Two AA cells lie side by side in a toy's battery bay, 14.7 mm between axes, one turned round. This part joins the plus of one to the minus of the other, at one end of the bay. Each toy has two, so 200,000 a year.

All heights are from the cells' axes. The bay's plastic roof starts at 7.6 mm and is 1.5 mm thick. It has a slot above each axis, 3.7 by 0.55 mm, and the part is pushed up into these from the open underside and must stay there without screws. The bay is open down to -7.6 mm.

A steel spring, 4.8 mm across, is soldered on at one axis; the other cell's stud, 5.1 mm across, presses at the other. A neighbouring contact begins 9.2 mm beyond one of the axes and must not be touched. Current reaches 1.1 A. It must not tarnish indoors.

A flat plate does the whole job, so I stamp it from 0.4 mm brass, which solders well, bends without cracking and passes the 0.55 mm slots. Nickel plating keeps the contact face bright.

The plate is 25.7 mm wide, 5.5 mm past each axis, which leaves 3.7 mm to the neighbouring contact. It is 13 mm high, from the roof down to 5.4 mm below the axes, so spring and stud both land on it fully. Over 14.7 mm of this section the resistance is about 0.2 milliohm, which is nothing at 1.1 A.

Two tags, 3.4 mm wide and 5.4 mm long, go up through the slots and are bent over the roof by 80 degrees. That fixes the part without a screw. The blank stays flat through stamping and plating. A 2 mm hole midway between the axes hangs it on the plating rack, clear of spring and stud.

The part in CadQuery (millimetres):

```python
"""Bridge contact."""

from math import radians
import cadquery as cq

WALL = 1.5
PLAY = 0.2
CELL_PITCH = 14.7
CELL_Z = 23.1
BAY_ROOF = 30.7
TAG_L = 5.4
TAG_BEND = 80
CONTACT_T = 0.4
CONTACT_W = 11
CONTACT_H = 13
TAG_W = 3.4

cells = 2

top = BAY_ROOF - CELL_Z
start, run = top + WALL - PLAY, 1.5 * CONTACT_T * radians(TAG_BEND)
tip_l = top + TAG_L - start - run
tags = [k * CELL_PITCH for k in range(cells)]

# A flat plate for two cells; y is measured from the cells' axes.
plate = (
    cq.Workplane("XY", origin=((cells - 1) * CELL_PITCH / 2, top - CONTACT_H / 2, 0))
    .rect((cells - 1) * CELL_PITCH + CONTACT_W, CONTACT_H)
    .extrude(CONTACT_T)
    .edges("|Z and <Y")
    .fillet(1)
    .edges("|Z and >Y")
    .fillet(0.4)
    .faces(">Z")
    .workplane(origin=(CELL_PITCH / 2, 0, CONTACT_T))
    .hole(2)  # for the plating rack
)

# A tag over each cell: a flat root, a bend and a straight tip.
roots = (
    cq.Workplane("XY")
    .pushPoints([(x, (top + start) / 2) for x in tags])
    .rect(TAG_W, start - top)
    .extrude(CONTACT_T)
)
bends = (
    cq.Workplane("XZ", origin=(0, start, 0))
    .pushPoints([(x, CONTACT_T / 2) for x in tags])
    .rect(TAG_W, CONTACT_T)
    .revolve(TAG_BEND, (0, -CONTACT_T, 0), (-1, -CONTACT_T, 0))
)
tips = (
    cq.Workplane("XY")
    .pushPoints([(x, start + tip_l / 2) for x in tags])
    .rect(TAG_W, tip_l)
    .extrude(CONTACT_T)
    .edges("|Z and >Y")
    .fillet(0.8)
    .rotate((0, start, -CONTACT_T), (-1, start, -CONTACT_T), TAG_BEND)
)

result = plate.union(roots).union(bends).union(tips)
```
